This part carries a track sprocket on the output shaft of a gearmotor, on a mower that climbs steep banks. Two go into each mower, 1,200 a year.

Distances run outwards from the shaft's shoulder:
- shaft 20 in diameter, ending at 45, with an M10 thread in its end;
- parallel key 6 × 6 × 36, centred at 23;
- sprocket: a 10 mm steel plate, its middle plane at 41; its bore and holes will follow your part;
- the track's guide lugs pass 65 from the axis.

Torque is 55 N m rated and 110 N m peak, in both directions with frequent reversals. Mud, water and grit reach it. A worn sprocket must come off without pulling this part from the shaft.

A flange lets the sprocket be unbolted while the hub stays on the shaft. It is 74 in diameter and 10 thick, from 26 to 36, so the plate's middle lands at 41. Four M8 threads on a 58 circle take 110 / 0.029 / 4 = 950 N each at peak. The flange stays 28 inside the guide lugs.

The 36 body continues through the sprocket as a spigot and centres it. It ends at 46, 1 beyond the shaft, so a bolt and washer in the shaft's end clamp the hub against the shoulder.

The key sets the material. At 110 N m it pushes with 11 kN on about 30 × 2.5 mm of keyway flank, or 147 MPa, reversing. C45 suits that. The keyway is broached through the full length, leaving 5.2 of wall above it. The blank is turned, with a 20.03 bore, and zinc plated.

The model, in build123d:

```python
"""Sprocket hub."""

from math import acos, sin, tan
from build123d import *

EDGE = 0.5  # lead-in chamfer of turned pieces
SLIP = 0.03
PLATE = 4
SIDE_IN = 308
SIDE_OUT = SIDE_IN + PLATE
TRACK_X = 392
SPROCKET_T = 10
HUB_D, HUB_FLANGE_D, HUB_FLANGE_T, HUB_PCD = 36, 74, 10, 58
OUTPUT_D = 20
OUTPUT_SHOULDER = 39
KEY_W = 6
KEY_HUB = 2.8
HUB_X = SIDE_OUT + OUTPUT_SHOULDER
HUB_L, HUB_BORE = TRACK_X + SPROCKET_T / 2 - HUB_X, OUTPUT_D + SLIP


def outline(*corners):
    """A face through corners (u, v) or (u, v, radius)."""
    points = [Vector(c[0], c[1]) for c in corners]
    ends, edges = [], []
    for k, corner in enumerate(corners):
        here, r = points[k], corner[2] if len(corner) > 2 else 0
        back, on = (points[k - 1] - here).normalized(), (points[(k + 1) % len(points)] - here).normalized()
        half = acos(back.dot(on)) / 2
        ends.append((here + back * r / tan(half), here + on * r / tan(half)))
        if r:
            edges.append(Edge.make_three_point_arc(ends[k][0], here + (back + on).normalized() * (r / sin(half) - r), ends[k][1]))
    edges += [Edge.make_line(ends[k - 1][1], ends[k][0]) for k in range(len(ends)) if (ends[k - 1][1] - ends[k][0]).length > 1e-6]
    face = Face(Wire(edges))
    return face if face.normal_at().Z > 0 else -face


def turned(*corners):
    """The half section of a turned piece, through corners (diameter, z) or (diameter, z, radius)."""
    return Plane.XZ * outline(*[(c[0] / 2, *c[1:]) for c in corners])


def sleeve_section(d, bore, length):
    return turned((bore, EDGE), (bore + 2 * EDGE, 0), (d - 2 * EDGE, 0), (d, EDGE), (d, length - EDGE), (d - 2 * EDGE, length), (bore + 2 * EDGE, length), (bore, length - EDGE))


def keyway(bore, width, depth, length):
    """A broached keyway toward +x, from z = 0."""
    return Solid.make_box(bore / 2 + depth, width, length, Plane((0, -width / 2, 0)))


HUB_FLANGE_TOP = HUB_L - SPROCKET_T
HUB_FLANGE_BOTTOM = HUB_FLANGE_TOP - HUB_FLANGE_T

with BuildPart() as hub:
    revolve(sleeve_section(HUB_D, HUB_BORE, HUB_L))
    with Locations((0, 0, HUB_FLANGE_BOTTOM)):
        add(Solid.revolve(sleeve_section(HUB_FLANGE_D, HUB_D - 4, HUB_FLANGE_T), 360, Axis.Z))
    add(keyway(OUTPUT_D, KEY_W, KEY_HUB, HUB_L), mode=Mode.SUBTRACT)
    with PolarLocations(HUB_PCD / 2, 4, 45):
        Hole(8 / 2, HUB_L)

result = hub.part
```
